Three single-core 10 kV cables leave each half of our substation through the floor. They need a support below their terminals, so that neither their weight nor a short circuit works on the switch.

Heights are from the foundation, depths from the face of the cubicle's side wall. The terminals are at a height of 835 mm; their cable lugs lie on faces 246 mm from the wall. The three phases stand in a row along the wall, 200 mm apart. The floor is at 165 mm, with the cable opening straight below. Each cable gets a bought cleat with two M10 screws, 70 mm apart along the row. The installer works from the cubicle's open side, with no access behind the cleats.

A fault peaks at about 31 kA and drives neighbouring cables apart with some 300 N at each cleat. The compartment is unheated, -45 to 40 °C. Please plan for 120 a year.

The cables should hang straight from their lugs, so the cleats need a seat about as far from the wall as the terminals. I bring it out to 240 mm with a U of 4 mm S235, cut by laser and folded twice. Its two legs are welded to the wall.

One bar carries all three cleats. In a fault the phases push against each other, and those forces largely cancel along the bar instead of reaching the wall.

Six M10 threads are cut in the bar, 35 mm either side of each phase. The installer then needs no nuts behind it. The outer threads are 50 mm from the middle of the legs, which leaves room for the cleats. The bar is 70 mm high.

It sits at a height of 320 mm, 155 mm above the floor and 515 mm below the terminals, so there is free cable above it for the terminations. Paint follows welding, with the threads masked.

CAD program (CadQuery, mm):

```python
"""Cable bracket. Takes the cleats of the site's outgoing cables, plumb under their terminals.

x = 0 is the face of the wall, y = 0 the middle phase, and z = 0 the middle of the bar's height, 320 above the foundation.
"""

import cadquery as cq

PLATE = 4
POLES = (-200, 0, 200)
INSULATOR_H = 130
STAND = 110
SEAT_X = STAND + INSULATOR_H

stand = SEAT_X
screws = [-35, 35]
poles = POLES

h, y = PLATE / 2, max(poles) + screws[-1] + 50

# The inside radius is one thickness
inside = (
    cq.Workplane("XY")
    .box(stand - PLATE, 2 * (y - h), 70, centered=(False, True, True))
    .edges("|Z and >X")
    .fillet(PLATE)
)

result = (
    cq.Workplane("XY")
    .box(stand, 2 * (y + h), 70, centered=(False, True, True))
    .edges("|Z and >X")
    .fillet(2 * PLATE)
    .cut(inside)
    .copyWorkplane(cq.Workplane("YZ", origin=(stand, 0, 0)))
    .pushPoints([(pole + screw, 0) for pole in poles for screw in screws])
    .hole(10)
)
```
